A welding robot's cable loom must be held clear of the castings at three places: under the base's deck, on the turret and inside the elbow. One part should serve all three.

- Mounting: flat face with two M4 threads, 16 mm apart.
- The loom is 11, 16 or 20 mm thick and runs square to the line through the threads.
- The loom's underside lies 30 to 35 mm above the face, and is held 25 to 40 mm to one side of the threads.
- An ordinary cable tie must hold the loom without sliding off.
- Allow a pull of 50 N along the loom.
- Indoors, 0 to 45 °C, some grease.
- 1,200 a year.

Lifting a loom 32 mm off a face and carrying it sideways calls for a Z. I cut it from 2 mm DC01 sheet by laser, bend it twice and zinc-plate it. No tool of its own is needed.

The part is 28 mm wide, so both M4 screws sit side by side in the foot, clear of the bend. The tongue narrows to 12 mm over a length of 20 mm, and ends in a head of full width. The tie lies in that waist and can't slip off either way.

The thickest loom has its centre about 42 mm above the face, 40 mm above the foot. A pull of 50 N bends the upright by 50 × 40 / (28 × 2² / 6) = 107 MPa, below the steel's 140 MPa yield.

The model, in OpenSCAD:

```openscad
// Tie bracket.

$fn = 96;
eps = 0.01;

CLEARANCE = 4.5;  // M4
TIE_THICK = 2;
TIE_FOOT = [22, 28];
TIE_RISE = 30;
TIE_TONGUE = 34;
TIE_WIDE = 12;
TIE_SCREWS = [-8, 8];

knee = TIE_FOOT[0] / 2 + 2 * TIE_THICK;
inner = TIE_THICK;
outer = inner + TIE_THICK;
waist = [knee + 8, knee + TIE_TONGUE - 6];

function arc(centre, r, from, to, steps = $fn / 4) =
    [for (i = [0:steps]) let (a = from + (to - from) * i / steps) centre + r * [cos(a), sin(a)]];

// The section of the bent sheet; bends have the thickness as inner radius.
module strip() {
    low = [knee - outer, outer];
    high = [knee + inner, TIE_RISE - inner];
    end = knee + TIE_TONGUE;
    polygon(concat(
        [[-7, 0]],
        arc(low, outer, -90, 0),
        arc(high, inner, 180, 90),
        [[end, TIE_RISE], [end, TIE_RISE + TIE_THICK]],
        arc(high, outer, 90, 180),
        arc(low, inner, 0, -90),
        [[-7, TIE_THICK]]
    ));
}

// A rectangle from u[0] to u[1] and v[0] to v[1], with rounded corners.
module between(u, v, radius) {
    offset(r = radius) offset(delta = -radius)
        translate([u[0], v[0]]) square([u[1] - u[0], v[1] - v[0]]);
}

module tie_bracket() {
    difference() {
        rotate([90, 0, 0])
            linear_extrude(TIE_FOOT[1], center = true) strip();

        // Waist of the tongue
        for (way = [0, 1])
            mirror([0, way, 0])
                translate([0, 0, TIE_RISE - eps])
                    linear_extrude(TIE_THICK + 2 * eps)
                        between(waist, [TIE_WIDE / 2, TIE_FOOT[1]], 2);

        // Clearance holes
        for (v = TIE_SCREWS)
            translate([0, v, -eps])
                cylinder(d = CLEARANCE, h = TIE_THICK + 2 * eps);
    }
}

tie_bracket();
```
